We need the seal between a welding robot's base and the cast connector box on its back. Both faces are milled flat and upright.

Take the centre of the cable window as datum. The window is 92 wide and 76 high with 12 mm corners, and goes through both castings. Four M5 screws cross the joint at ±53 sideways, two of them 32 above the datum and two 16 below. The box's face is 150 wide. At mid-width it runs from 56 below to 51 above, but casting draft takes 2 mm off top and bottom towards the sides. At mid-width a slot for a stop block, 30 wide and 10 deep, cuts into the base's face from above and ends 42 above the datum; its lower corners have 11 mm radii.

Grinding dust, spatter and oil mist outside; plugs and encoder wiring inside. IP54. 500 a year.

A flat joint that never moves needs only a sheet seal. NBR stands the oil mist, and a steel-rule die cuts outline, window and holes in one stroke.

The sheet is 1 mm thick, to be squeezed to 0.8. The outline is 150 × 103, from 54 below the datum to 49 above. That is the height of the box's face at its sides, where the draft has narrowed it, so no rubber shows at the corners.

The window repeats the castings' 92 × 76, so no edge hangs into the cable way. The screw holes are 5.2 mm, close on the M5 screws, which keep the gasket from creeping sideways as it is squeezed. Between hole and window 53 − 2.6 − 46 = 4.4 mm of rubber remains; this is the narrowest web of the sheet. The seal itself is narrowest above the window at mid-width. There the base's slot ends 42 above the datum and the window 38, so only 42 − 38 = 4 mm of the rubber's 11 is pressed between the two faces. That strip of the base's face must be free of burrs and nicks.

The part in FreeCAD (millimetres):

```python
"""Box gasket, flat on XY: x runs across the joint and y up. The datum, the window's centre, is at (0, 76)."""

import FreeCAD as App
import Part
from FreeCAD import Vector


def grid(us, vs):
    return [(u, v) for u in us for v in vs]


def both(half, middle=0):
    return middle - half, middle + half


def oblong(u0, u1, v0, v1, r, start, end):
    """A block from z = start to end, its upright edges rounded to r."""
    block = Part.makeBox(u1 - u0, v1 - v0, end - start, Vector(u0, v0, start))
    return block.makeFillet(r, [e for e in block.Edges if e.BoundBox.ZLength > (end - start) / 2])


GASKET = 1
BOX_HALF = 75
BOX_WINDOW, BOX_SCREWS = (-46, 46, 38, 114, 12), grid(both(53), (60, 108))


def bores(d, spots, start, end):
    return [Part.makeCylinder(d / 2, end - start, Vector(u, v, start)) for u, v in spots]


t = GASKET
sheet = oblong(*both(BOX_HALF), 22, 125, 3, 0, t)
windows = [oblong(*BOX_WINDOW, -1, t + 1), *bores(5.2, BOX_SCREWS, -1, t + 1)]

result = sheet.cut(windows)
Part.show(result)
```
